- Carries rotor and propeller of a small reversible vertical thruster. Datum: the shaft's top, measured downward.
- 0 to 8 mm: ball bearing, 12 mm bore.
- 16 to 50 mm: rotor, 16.06 mm bore, bonded on.
- 60 to 68 mm: second bearing, 12 mm bore. 68 to 75 mm: shaft seal for 12 mm.
- 79 to 81 mm: steel washer, 10.5 mm bore. 81 to 113 mm: propeller hub, 10 mm bore, driven by a 3 mm cross pin at 84 mm.
- Below the hub: a washer and an M8 lock nut, together 11 mm.
- Torque 3 N m, 5 N m at peak, at 2,000 rpm. Thrust about 120 N, up or down.
- Upper part in oil, lower end in sea water. 24 a year.

The lower end stands in the sea and the seal runs on bare metal, so the shaft is 316, turned from bar in one piece, 126 mm long.

Its thickest part is 16 mm across and lies between the bearings. It takes the rotor, and its ends are the shoulders that pass thrust on: upward into the top bearing, downward into the lower one. The bearing seats are drawn at 12.01 mm and finished to 12 k5, 12.001 to 12.009 mm, for a light press fit, and the lower seat runs on through the seal.

At 79 mm the shaft steps down to 9.96 mm for the hub. That shoulder is only about 1 mm high and would dig into a soft hub, so it bears on the steel washer. Its edge must also pass the seal, as the shaft goes in from above, and the 0.2 mm chamfer there starts at 11.6 mm, where the lip needs a lead-in from about 10 mm. A longer chamfer would take the washer's seat away, so the shaft is fitted with a smooth tapered sleeve pushed up against the shoulder, 10 mm in the bore and 12 mm across at its thick end; without it the edge can cut the lip. The end is 8 mm for the thread, with an undercut above it.

The cross hole is reamed 0.02 mm under size to grip its pin. It is the weakest section in torsion, with about 35 MPa at 5 N m, which 316 carries easily.

CAD program (CadQuery, mm):

```python
"""Thruster shaft. Its shoulder bears on a steel washer, which spreads the load on the hub; a cross pin drives the propeller.

Z runs up the shaft's axis, and the shaft's top lies at Z = 30.
"""

import cadquery as cq

LIFT_SPIGOT_Z = 22
LIFT_FLOOR = -30
LIFT_SHOULDER = -49
LIFT_HUB = (-83, -51)
LIFT_PIN_Z = -54
PIN_GRIP = 0.02  # a dowel's hole is reamed so much under its size

top, end, seat = LIFT_SPIGOT_Z + 8, LIFT_HUB[0] - 13, 6.005  # 12 k5

shaft = (
    cq.Workplane("XZ")
    .polyline([
        (0, end),
        (4 - 0.8, end), (4, end + 0.8),
        (4, LIFT_HUB[0] - 1), (4 - 0.8, LIFT_HUB[0] - 1), (4 - 0.8, LIFT_HUB[0] + 1),
        (4.98 - 0.4, LIFT_HUB[0] + 1), (4.98, LIFT_HUB[0] + 1 + 0.4),
        (4.98, LIFT_SHOULDER),
        (seat - 0.2, LIFT_SHOULDER), (seat, LIFT_SHOULDER + 0.2),
        (seat, LIFT_FLOOR),
        (8 - 0.4, LIFT_FLOOR), (8, LIFT_FLOOR + 0.4),
        (8, LIFT_SPIGOT_Z - 0.4), (8 - 0.4, LIFT_SPIGOT_Z),
        (seat, LIFT_SPIGOT_Z),
        (seat, top - 0.5), (seat - 0.5, top),
        (0, top),
    ])
    .close()
    .revolve(360, (0, 0), (0, 1))
)

pin_hole = (
    cq.Workplane("YZ", origin=(0, 0, LIFT_PIN_Z))
    .circle((3 - PIN_GRIP) / 2)
    .extrude(7, both=True)
)

result = shaft.cut(pin_hole)
```
